This white front housing of a desktop screen robot carries all other pieces, 50,000 a year, under 50 N pulls on ear or foot and a 50 N thumb on the pane. From centreline x, face y (backward) and desk z, it takes a taped pane 50.8×40×1.5, R6, front at y 3.8, centre z 41, over a 40×32 view; a display carrier at y 9.85 with 2 mm screws at x,z (−13,64), (13,18) and 2 mm locating holes at (8,64), (−13,18); an ear plate 51.5×22×1 about y 28 with 11×10 roots at x,y (±12,31.5), held by a fork whose 4.5×2.8 prongs pass through them from behind and bear on the roof's underside, and 3 mm studs at (±23,21), (±23,35); and 11 mm ankles seated at (±25.7,5,12), splayed 6°, on winged 4.6 mm spigots. A cover closes it at y 61, outline 66.5×70.1, with 2.9×22 screws at x,z (±21,64), (±26.5,18), heads at y 42.6; a 30×42×8 cell lies on the floor from y 12, and 8 mm pads stick below at x,y (±15,51).

The face is what buyers see, so face and side walls are one ABS injection moulding, closed by its neighbour at the back. At 50,000 a year a mould with four slides pays; they form the crowned walls and the pockets for ears and rear pads. The core draws backward, so the inside opens 0.6° that way.

The pane lies at the bottom of a sloping recess on a 1.3 mm ledge. The ear plate sinks 1 mm into the top, which leaves a 1.4 mm roof there; this is the place to watch in the ear pull. Each ankle enters a round socket whose floor has a keyed recess, 1.5 mm deep, and a hole for a screw from inside.

Four posts, 5.8 mm at the tip, rise to y 41. Ribs tie them to roof and side walls. Their bores narrow at y 28, so only the last 7 mm of the long screws cut thread. Two low rails and a front stop locate the cell and leave it open above to swell.

The model, in build123d:

```python
"""Main shell."""

import functools
import math
from build123d import *

WIDTH, HEIGHT, DEPTH = 67.5, 71.5, 67
BELLY = 1.5  # above the desk
FULL = (5, 6.8)  # how square the section is, above and below
NOSE = ((12.5, 10.5), (10.5, 9.5), (17, 10.5))  # rounding of the face at sides, brow and chin: reach across, length
NOSE_FULL = 2.4
NOSE_ROWS = (0.02, 0.2, 0.6, 1.3, 2.3, 3.6, 5.2, 7.3, 10)
WAIST_ROWS = (13.5, 18, 23.5, 30, 37, 44, 50, 54.5)
TAIL_R = 9
TOP_FALL = 0.4  # the top sinks only this far toward the back, so that the core can draw out
WALL = 2
DRAFT = 0.6
LEAD_IN = 0.5
SEAM_Y = 61  # the cover seats on the shell's rim, in the rounding of the back
RIM_INSETS = (1.65, 1.75 + TOP_FALL, 1.65)  # the shell's opening at sides, top and belly
SCREEN_Z = 41
MOUTH_W, MOUTH_H, MOUTH_RISE, MOUTH_FULL = 64, 54.5, 1.7, 6.5  # the recess's slope, 1 ahead of the face
MOUTH_BLEND = 1.5
LAND_W, LAND_H, LAND_FULL = 52.4, 41.6, 8.5  # the foot of the slope
LENS_W, LENS_H, LENS_R, LENS_Y, LENS_PLAY = 50.8, 40, 6, 3.8, 0.25
WINDOW_W, WINDOW_H, WINDOW_R = 40, 32, 8
LENS_T, TAPE_T, LEDGE_T = 1.5, 0.2, 1.3
LEDGE_Y = LENS_Y + LENS_T + TAPE_T
LEDGE_BACK = LEDGE_Y + LEDGE_T
INSERT_W, INSERT_L, INSERT_R, INSERT_Y = 51.5, 22, 3, 28
INSERT_T, INSERT_PLAY = 1, 0.1
ROOT_X = 12
ROOT_Y = 31.5
ROOT_W = 11
ROOT_L = 10
ROOT_R = 2
ROOT_PLAY = 0.15
STUD_X, STUD_PITCH, STUD_D, STUD_PLAY = 23, 14, 3, 0.05
ANKLE_X, ANKLE_Y, ANKLE_Z, ANKLE_D, FOOT_SPLAY = 25.7, 5, 12, 11, 6
REAR_PAD_X, REAR_PAD_Y, REAR_PAD_D, REAR_PAD_H = 15, 51, 8, 2
CORE_D = 4.6
WING_SPAN, WING_T, WING_DROP = 8, 1.4, 1
SPIGOT_L, SPIGOT_PLAY, SPIGOT_FLOOR, SOCKET_WALL = 1.5, 0.1, 1.5, 1.5
SCREW_L = 6
PILOT_D, CLEAR_D, BOSS_D = 1.6, 2.4, 4.2
PIN_D = 1.8
CASE_CLEAR_D = 3.3
UPPER_POST, LOWER_POST, POST_Y, POST_D, POST_DRAFT = (21, 64), (26.5, 18), 41, 5.8, 0.5
POST_BORE, POST_STEP, POST_PILOT, POST_FLOORS = 3.6, 28, 2.4, (4.3, 6.5)
POST_RIB = 1.1
POST_RIB_X = 20
WELL_SOCKET = 1.5
DISPLAY_T = 2.2
GASKET_T = 1
GASKET_SQUEEZE = 0.35
DISPLAY_Y = LEDGE_BACK + GASKET_T - GASKET_SQUEEZE
CARRIER_Y = DISPLAY_Y + DISPLAY_T + TAPE_T
CARRIER_T = 1.5
LUG_RISE = 23
CARRIER_SCREWS = ((13, LUG_RISE), (-13, -LUG_RISE))
CARRIER_PINS = ((-8, LUG_RISE), (13, -LUG_RISE))
CELL_W = 30
CELL_Y = 12
BAY_PLAY, BAY_RIB, BAY_END, BAY_TOP = 0.4, 1.2, 46, 9
STOP_W = 24
STOP_X = 7
FRONT_STOP_Z = 9
TAPER = math.tan(math.radians(DRAFT))
POSTS = [(side * x, z) for x, z in (UPPER_POST, LOWER_POST) for side in (-1, 1)]
STUDS = [(u * STUD_X, INSERT_Y + v * STUD_PITCH / 2) for u in (-1, 1) for v in (-1, 1)]
ROOTS = [(side * ROOT_X, ROOT_Y) for side in (-1, 1)]
UP = (Align.CENTER, Align.CENTER, Align.MIN)
DOWN = (Align.CENTER, Align.CENTER, Align.MAX)


def from_front(y, z=0):
    """A plane across the body that looks forward."""
    return Plane((0, y, z), x_dir=(1, 0, 0), z_dir=(0, -1, 0))


def from_behind(y, z=0):
    """A plane across the body that looks backward."""
    return Plane((0, y, z), x_dir=(-1, 0, 0), z_dir=(0, 1, 0))


def foot_place(side):
    return Pos(side * ANKLE_X, ANKLE_Y, ANKLE_Z) * Rot(0, 0, side * FOOT_SPLAY)


def squircle(width, height, full):
    """A rounded square with crowned sides; full is one number, or two for above and below."""
    turns = [math.radians(a) for a in (0, 12, 23, 32, 39, 45, 51, 58, 67, 78, 90)]
    with BuildSketch() as outline:
        with BuildLine():
            for way, power in zip((1, -1), full if isinstance(full, tuple) else (full, full)):
                reach = [(math.cos(t) ** power + math.sin(t) ** power) ** (-1 / power) for t in turns]
                Spline([(r * math.cos(t), way * r * math.sin(t)) for r, t in zip(reach, turns)], tangents=[(0, way), (-1, 0)])
            mirror(about=Plane.YZ)
        make_face()
    return outline.sketch.transform_geometry(Matrix([[width / 2, 0, 0, 0], [0, height / 2, 0, 0], [0, 0, 1, 0]]))


def body_section(y, side, top, belly):
    """The body's outline at y, drawn in by so much at the sides, the top and the belly."""
    return from_front(y, BELLY + (HEIGHT + belly - top) / 2) * squircle(WIDTH - 2 * side, HEIGHT - top - belly, FULL)


def nose_inset(y, reach, length):
    return reach * (1 - (1 - max(1 - y / length, 0) ** NOSE_FULL) ** (1 / NOSE_FULL))


def tail_section(angle, radius):
    """A section of the back's rounding; a smaller radius lies inside the wall."""
    inset = TAIL_R - radius * math.cos(math.radians(angle))
    return body_section(DEPTH - TAIL_R + radius * math.sin(math.radians(angle)), inset, inset + TOP_FALL, inset)


def room_insets(y):
    """The inside of the shell, which opens toward the back by the draft."""
    opening = (SEAM_Y - y) * TAPER + max(NOSE_ROWS[-1] + WALL - y, 0) * 3 * TAPER
    return [rim + opening + nose_inset(y - WALL, reach - WALL / 2, length - WALL / 2) for rim, (reach, length) in zip(RIM_INSETS, NOSE)]


def roof_height(x, y):
    side, top, belly = room_insets(y)
    half = (HEIGHT - top - belly) / 2
    return BELLY + belly + half * (1 + (1 - (abs(x) / (WIDTH / 2 - side)) ** FULL[0]) ** (1 / FULL[0]))


def about(middle, width):
    return middle - width / 2, middle + width / 2


def rib(x, z, tip, root, draft=DRAFT):
    """A drafted rib along the body, between its limits in x and z at the tip."""
    grow = abs(root - tip) * math.tan(math.radians(draft))
    with BuildPart() as blade:
        for y, more in ((tip, 0), (root, grow)):
            with BuildSketch(from_front(y)), Locations((sum(x) / 2, sum(z) / 2)):
                Rectangle(abs(x[1] - x[0]) + 2 * more, z[1] - z[0] + 2 * more)
        loft(ruled=True)
    return blade.part


def drafted(d, length, mode=Mode.ADD, draft=DRAFT):
    """A round post of diameter d at its tip, which thickens along +z; a negative draft narrows it."""
    return Cone(d / 2, d / 2 + length * math.tan(math.radians(draft)), length, align=UP, mode=mode)


def pilot(depth, mode=Mode.SUBTRACT):
    """A cored hole for a thread-forming screw, from its mouth along +z."""
    return drafted(PILOT_D + 0.1, depth, mode, -DRAFT - 0.2)


@functools.cache
def skin():
    """The whole body as one solid."""
    sections = []
    for y in NOSE_ROWS + WAIST_ROWS:
        side, top, belly = (nose_inset(y, *rounding) for rounding in NOSE)
        sections.append(body_section(y, side, top + TOP_FALL * (y / (DEPTH - TAIL_R)) ** 3, belly))
    with BuildPart() as body:
        loft(sections + [tail_section(angle, TAIL_R) for angle in range(0, 91, 15)])
    return body.part


def under_insert(sunk=INSERT_T):
    """All that lies under the floor of the ear insert's pocket."""
    with BuildPart() as under:
        loft([body_section(y, 0, sunk + fall, 0) for y, fall in ((0, 0), (DEPTH, TOP_FALL / 4))], ruled=True)
    return under.part


def spigot_outline(play=0, lean=0):
    """A boss with two wings below its axis, so that a foot goes in one way up; lean widens it for the splay."""
    with BuildSketch() as outline:
        if lean:
            SlotCenterToCenter(lean, CORE_D + 2 * play)
        else:
            Circle(CORE_D / 2 + play)
        with Locations((0, -WING_DROP)):
            RectangleRounded(WING_SPAN + 2 * play + lean, WING_T + 2 * play, 0.3)
    return outline.sketch


def foot_recess(side):
    """The keyed recess and the screw's hole in the floor of a foot's socket; both run along the mould's pull."""
    lean = SPIGOT_L * math.tan(math.radians(FOOT_SPLAY))
    floor = foot_place(side) * from_front(SPIGOT_L).location
    hole = (foot_place(side) * Pos(0, SPIGOT_L + SPIGOT_FLOOR / 2)).position
    with BuildPart() as recess:
        extrude(floor * Pos(side * lean / 2, 0) * spigot_outline(SPIGOT_PLAY, lean), amount=SPIGOT_L + 1, dir=(0, -1, 0))
        with Locations(from_front(hole.Y)), Locations((hole.X, hole.Z)):
            Cylinder(CLEAR_D / 2, SPIGOT_FLOOR + 1)
    return recess.part


@functools.cache
def shell_body():
    """The shell before it is hollowed: recess, lens seat, window and the pockets for ears, feet and pads."""
    with BuildPart() as pocket:
        with BuildSketch(Plane((0, INSERT_Y, BELLY + HEIGHT - 6))):
            RectangleRounded(INSERT_W + 2 * INSERT_PLAY, INSERT_L + 2 * INSERT_PLAY, INSERT_R + INSERT_PLAY)
        extrude(amount=8)
        add(under_insert(), mode=Mode.SUBTRACT)
    with BuildPart() as socket:
        with Locations(from_front(0)):
            drafted(ANKLE_D + 0.2, ANKLE_Y + 2, draft=FOOT_SPLAY + 1)
    with BuildPart() as body:
        add(skin())
        split(bisect_by=from_front(SEAM_Y))
        loft([from_front(-1, SCREEN_Z + MOUTH_RISE) * squircle(MOUTH_W, MOUTH_H, MOUTH_FULL),
              from_front(LENS_Y, SCREEN_Z) * squircle(LAND_W, LAND_H, LAND_FULL)], mode=Mode.SUBTRACT)
        fillet(body.edges().sort_by(Axis.Y)[0], MOUTH_BLEND)
        with BuildSketch(from_front(LEDGE_Y, SCREEN_Z)):
            RectangleRounded(LENS_W + 2 * LENS_PLAY, LENS_H + 2 * LENS_PLAY, LENS_R + LENS_PLAY)
        extrude(amount=LEDGE_Y, mode=Mode.SUBTRACT)
        with BuildSketch(from_front(LEDGE_BACK + 1, SCREEN_Z)):
            RectangleRounded(WINDOW_W, WINDOW_H, WINDOW_R)
        extrude(amount=LEDGE_BACK, mode=Mode.SUBTRACT)
        add(pocket.part, mode=Mode.SUBTRACT)
        with Locations(*[(x, y, roof_height(x, y) - 1.5) for x, y in STUDS]):
            Cylinder(STUD_D / 2 + STUD_PLAY, 6, align=UP, mode=Mode.SUBTRACT)
        with BuildSketch(Plane.XY.offset(roof_height(ROOT_X, ROOT_Y) - 1)), Locations(*ROOTS):
            RectangleRounded(ROOT_W + 2 * ROOT_PLAY, ROOT_L + 2 * ROOT_PLAY, ROOT_R + ROOT_PLAY)
        extrude(amount=5, mode=Mode.SUBTRACT)
        for side in (-1, 1):
            add(foot_place(side) * socket.part, mode=Mode.SUBTRACT)
            add(foot_recess(side), mode=Mode.SUBTRACT)
        with Locations(*[(u * REAR_PAD_X, REAR_PAD_Y, REAR_PAD_H) for u in (-1, 1)]):
            Cylinder(REAR_PAD_D / 2 + 0.2, REAR_PAD_H, align=DOWN, mode=Mode.SUBTRACT)
    return body.part


@functools.cache
def shell_room():
    """The hollow of the shell, round its bosses, pins and ribs."""
    with BuildPart() as cup:
        with Locations(from_front(SOCKET_WALL)):
            drafted(ANKLE_D + 2 * SOCKET_WALL, ANKLE_Y + SOCKET_WALL, draft=FOOT_SPLAY + 1)
        with Locations(from_front(SPIGOT_L + SPIGOT_FLOOR)):
            drafted(WING_SPAN + 2 * SOCKET_WALL, SPIGOT_L + SPIGOT_FLOOR, draft=FOOT_SPLAY + 1)
    with BuildPart() as room:
        loft([body_section(y + WALL, *room_insets(y + WALL)) for y in NOSE_ROWS])
        loft([body_section(y, *room_insets(y)) for y in (NOSE_ROWS[-1] + WALL, SEAM_Y + 1)], ruled=True)
        loft([from_front(WALL - 1, SCREEN_Z + MOUTH_RISE) * squircle(MOUTH_W + 1.4, MOUTH_H + 1.4, MOUTH_FULL),
              from_front(LEDGE_BACK, SCREEN_Z) * squircle(LAND_W + 1.6, LAND_H + 1.6, LAND_FULL)], mode=Mode.SUBTRACT)
        for side in (-1, 1):
            add(foot_place(side) * cup.part, mode=Mode.SUBTRACT)
        # posts for the cover's screws, tied to roof and side walls; their bores step down to the pilots
        for side in (-1, 1):
            for x, z in ((about(side * POST_RIB_X, POST_RIB), (UPPER_POST[1], BELLY + HEIGHT)), ((side * LOWER_POST[0], side * WIDTH / 2), about(LOWER_POST[1], POST_RIB))):
                add(rib(x, z, POST_Y - WELL_SOCKET - 1, 0, POST_DRAFT), mode=Mode.SUBTRACT)
        with Locations(from_front(POST_Y)), Locations(*POSTS):
            drafted(POST_D, POST_Y, Mode.SUBTRACT, POST_DRAFT)
            drafted(POST_BORE, POST_Y - POST_STEP, draft=-POST_DRAFT)
        for (x, z), floor in zip((UPPER_POST, LOWER_POST), POST_FLOORS):
            with Locations(from_front(POST_STEP)), Locations((-x, z), (x, z)):
                Cone(CASE_CLEAR_D / 2, POST_PILOT / 2 - 0.1, LEAD_IN, align=UP)
                drafted(POST_PILOT, POST_STEP - floor, draft=-POST_DRAFT)
        # bosses and pins for the carrier
        with Locations(from_front(CARRIER_Y, SCREEN_Z)), Locations(*[(-u, v) for u, v in CARRIER_SCREWS]):
            drafted(BOSS_D, CARRIER_Y, Mode.SUBTRACT)
        with Locations(from_front(CARRIER_Y, SCREEN_Z)), Locations(*[(-u, v) for u, v in CARRIER_PINS]):
            drafted(PIN_D + 1, CARRIER_Y, Mode.SUBTRACT)
        with Locations(from_behind(CARRIER_Y, SCREEN_Z)), Locations(*CARRIER_PINS):
            Cone(PIN_D / 2, PIN_D / 2 - 0.2, CARRIER_T + 0.5, align=UP, mode=Mode.SUBTRACT)
        # the cell's tray: two low rails and a stop
        rail = CELL_W / 2 + BAY_PLAY + (BAY_END - CELL_Y) * TAPER
        for side in (-1, 1):
            add(rib((side * rail, side * (rail + BAY_RIB)), (0, BAY_TOP), BAY_END, 0), mode=Mode.SUBTRACT)
            add(rib(about(side * STOP_X, BAY_RIB), (0, FRONT_STOP_Z), CELL_Y - BAY_PLAY, 0), mode=Mode.SUBTRACT)
        add(rib(about(0, STOP_W), about(FRONT_STOP_Z, BAY_RIB), CELL_Y - BAY_PLAY, 0), mode=Mode.SUBTRACT)
        with Locations(from_front(CARRIER_Y, SCREEN_Z)), Locations(*[(-u, v) for u, v in CARRIER_SCREWS]):
            pilot(SCREW_L - CARRIER_T + 0.6, Mode.ADD)
    return room.part


with BuildPart() as shell:
    add(shell_body())
    add(shell_room(), mode=Mode.SUBTRACT)

result = shell.part
```
